The brush deck of a cleaning robot hangs on link arms. Two shafts, an upper and a lower, join the arms to the deck. Distances are from the machine's centreline.

- The deck's two cheeks, 4 mm thick, have 10.1 mm holes and lie 64.5 to 68.5 mm out.
- The link arms, also 4 mm thick, lie outside them, with outer faces at 74 mm and bushes for a 10 mm shaft.
- The upper shaft also carries the lifting actuator at its middle: 300 N at most.
- A collision puts up to 570 N on each end, between cheek and arm.
- The links rock through about 25 degrees, a few times an hour.
- Water, detergent and grit; no grease.
- A technician must be able to remove it with hand tools.
- 2,000 a year.

Bending by the actuator decides the diameter. With 300 N at the middle and the cheeks 133 mm apart, the moment is 9,975 N·mm. A 10 mm bar sees 102 MPa; an 8 mm bar would see 198 MPa, too close to yield for a plain stainless bar. At the ends, 570 N on a 5.5 mm offset gives only 32 MPa.

I turn it from bright 303 bar. It resists the detergent, cuts cleanly, and its drawn surface can run in the bushes as it is.

A clip groove at each end holds it: 8 mm in diameter and 1.1 mm wide, starting 74.5 mm from the middle. That leaves 0.5 mm of play beside each arm, and the grooves lie outside the loaded length. Beyond each groove 3.9 mm of shaft remains, ending in a 0.8 mm chamfer that leads it through the holes. The length is 159 mm.

The model, in FreeCAD:

```python
"""Deck shaft."""

import FreeCAD as App
import Part
from FreeCAD import Vector

STEEL_T = 4
LINK_X = 74
PIN_D = 10
BUSH_FLANGE = 1
CLIP_T = 1
GROOVE_D = 8
PIN_END = 4
PLAY = 0.5
CHEEK_X = LINK_X + BUSH_FLANGE + PLAY
ARM_X = CHEEK_X + STEEL_T
TRAIL_X = ARM_X + PLAY + BUSH_FLANGE + STEEL_T
FORK = (34, 32, 36)
SHAFTS = dict(deck=LINK_X + PLAY, link=ARM_X + PLAY, arm=TRAIL_X + PLAY, fork=FORK[0] / 2 + PLAY)  # from the middle to each clip


def shaft(half):
    """A plain shaft with grooves for DIN 6799 clips, `half` from its middle."""
    r, end, outer = PIN_D / 2, half + CLIP_T + PIN_END, half + CLIP_T + 0.1
    body = Part.makeCylinder(r, 2 * end, Vector(0, 0, -end))
    rims = [e for e in body.Edges if abs(abs(e.CenterOfMass.z) - end) < 0.01]
    body = body.makeChamfer(0.8, rims)
    for z in (-outer, half):
        groove = Part.makeCylinder(r + 1, outer - half, Vector(0, 0, z))
        core = Part.makeCylinder(GROOVE_D / 2, outer - half, Vector(0, 0, z))
        body = body.cut(groove.cut(core))
    return body


kind = "deck"

result = shaft(SHAFTS[kind])
Part.show(result)
```
